When a drone is packed for the van, its front left arm folds back under the rear left hinge fork. It hangs there, and its weight draws it out again with about 8 N. Something on the fork must hold it, yet let go to a pull by hand.

Datum, on the fork: x outward along the open rear arm, y toward its hinge pin, z up along the pin.

- Mounting face: z = −35, with M4 threads at (−44, 16.5) and (−34, −16.5). A nut on the hinge pin's threaded end at (0, 37) needs a space 20 mm across and 13 mm high.
- Folded arm: a 50 mm aluminium tube. Its axis passes (−22.8, 9.1, −89.5) in the direction (0.52, −0.86, 0.03).
- It arrives sideways, square to its axis, along (−0.84, −0.50, 0.23).
- Rubber bumpers, 10 mm across and 3 high, may be glued on.
- 100 a year, outdoors, 0 to 40 °C.

The tube crosses the fork at a skew angle, so the holder has slanted faces everywhere. Powder printing in PA12 makes them without a tool, and the nylon is springy enough for a snap.

A foot 5 mm thick takes the two M4 screws, with open wells below them for the key. From it a horn, up to 44 mm wide and narrower toward its tip, leads to a round seat of 25 mm radius, which stops the tube at the end of its swing.

The seat opens toward the arriving arm, between two jaws. The upper one is part of the horn. The lower one is 22 mm wide and thins from 9.8 to 6 mm, so it can flex, and its tip is flared to lead the tube in.

The jaws lie 53.6 mm apart. With a bumper on each, 47.6 mm is left, so the 50 mm tube has to push past and is then held. The force to free it needs a test.

The part in build123d (millimetres):

```python
"""Clip cradle left."""

from build123d import *

CLEAR = {2.5: 2.9, 3: 3.4, 4: 4.5, 5: 5.5, 6: 6.6, 8: 8.5}
MOTOR_X, MOTOR_Y, ARM_Z = 850, 770, 630
ARM_ANGLE, ARM_LEN = 38, 765  # from the cross axis; hinge face to rotor axis
HINGE_ROLL, FOLD = 11, 134  # the rolled pins swing the front arms down and the rear arms up
FORK_H = 70
PIN_Y = 37
CRADLE_AT, CRADLE_W, CRADLE_JAW, CRADLE_SCREWS, CRADLE_FOOT = 540, 44, 26.8, [(-44, 16.5), (-34, -16.5)], 5  # the horns stand out as far as the folded tube lies
CLIP_JAW_W, CLIP_JAW_T = 22, 8  # the sprung jaw under a folded front arm
TUBE_D = 50
DOWN = (Align.CENTER, Align.CENTER, Align.MAX)
X = Vector(1, 0, 0)


def drill(d, depth, lead_in=0):
    Cylinder(d / 2, depth, align=DOWN, mode=Mode.SUBTRACT)
    if lead_in:
        Cone(d / 2, d / 2 + lead_in, lead_in, align=DOWN, mode=Mode.SUBTRACT)


def across_y(half):
    """A whole outline from its right half."""
    return [*half, *[(-x, y) for x, y in reversed(half) if x]]


def outline(points, mode=Mode.ADD):
    """A polygon in the open sketch, whichever way round its corners are listed."""
    turn = sum(a[0] * b[1] - b[0] * a[1] for a, b in zip(points, [*points[1:], points[0]]))
    return Polygon(*(points if turn > 0 else points[::-1]), align=None, mode=mode)


def heading(place, way):
    return (place * Pos(way)).position - place.position


def pod_place(sx, sy):
    return Location((sx * MOTOR_X, sy * MOTOR_Y, ARM_Z), (0, 0, sy * (ARM_ANGLE if sx > 0 else 180 - ARM_ANGLE)))


def hinge_place(sx, sy):
    return pod_place(sx, sy) * Pos(-ARM_LEN, 0, 0) * Rot(-sx * HINGE_ROLL + (180 if sx == sy else 0), 0, 0)


FOLDED_ARM = hinge_place(1, -1).inverse() * hinge_place(1, 1) * Pos(0, PIN_Y) * Rot(0, 0, FOLD) * Pos(CRADLE_AT, -PIN_Y)


def cradle_body(clip):
    """The horn on a fork in which the other arm of that side lies when folded; a clip has a second, sprung jaw."""
    seat = Plane(FOLDED_ARM * Plane.YZ.location)
    with BuildPart() as cradle:
        with BuildSketch(seat):
            outline([(-19, CRADLE_JAW), (-19, CRADLE_JAW + 4), (20, 60), (44, 60), (32, 9), (0, 9), (0, CRADLE_JAW)])
        extrude(amount=CRADLE_W / 2, both=True)
        with BuildSketch(Plane(FOLDED_ARM)):
            outline(across_y([(7, -22), (10, 0), (CRADLE_W / 2, 28), (CRADLE_W / 2, 45)]))
        extrude(amount=80, both=True, mode=Mode.INTERSECT)
        if clip:
            back = CRADLE_JAW + CLIP_JAW_T
            with BuildSketch(seat):
                Circle(back)
                outline([(0, 0), (0, -back), (-19, 2 - back), (-28, -1 - back), (-29, 2 - back), (-19, -CRADLE_JAW), (-19, 0)])
                outline([(0, CRADLE_JAW), (0, 2 * back), (-back, 2 * back), (-back, -CRADLE_JAW), (0, -CRADLE_JAW)], Mode.SUBTRACT)
            extrude(amount=CLIP_JAW_W / 2, both=True)
        with BuildSketch(seat):
            Circle(TUBE_D / 2)
            outline([(0, -CRADLE_JAW), (0, CRADLE_JAW), (-30, CRADLE_JAW), (-30, -CRADLE_JAW)])
        extrude(amount=CRADLE_W, both=True, mode=Mode.SUBTRACT)
        split(bisect_by=Plane.XY.offset(FORK_H / 2))
        with BuildSketch(Plane.XY.offset(FORK_H / 2)) as foot:
            outline([(-55, -23), (-20, -23), (-16, 12), (-36, 23), (-55, 23)])
            fillet(foot.vertices(), 5)
        extrude(amount=CRADLE_FOOT)
        with Locations((0, PIN_Y, FORK_H / 2 + 9)):
            drill(20, 9)  # room for the hinge pin's nut; the horn clears its whole 13 mm anyway
        with Locations(*[(x, y, FORK_H / 2 + CRADLE_FOOT) for x, y in CRADLE_SCREWS]):
            drill(CLEAR[4], CRADLE_FOOT)
        along = heading(FOLDED_ARM, X)
        with BuildSketch(Plane.XY.offset(FORK_H / 2 + CRADLE_FOOT)):  # open wells for the screws
            for x, y in CRADLE_SCREWS:
                out = Vector(x, y) + Vector(along.X, along.Y) * (10 if along.Y * y > 0 else -10)
                SlotCenterPoint(out, (x, y), 9)
        extrude(amount=60, mode=Mode.SUBTRACT)
    return cradle.part


with BuildPart() as cradle:
    add(cradle_body(clip=True).mirror(Plane.XY))

result = cradle.part
```
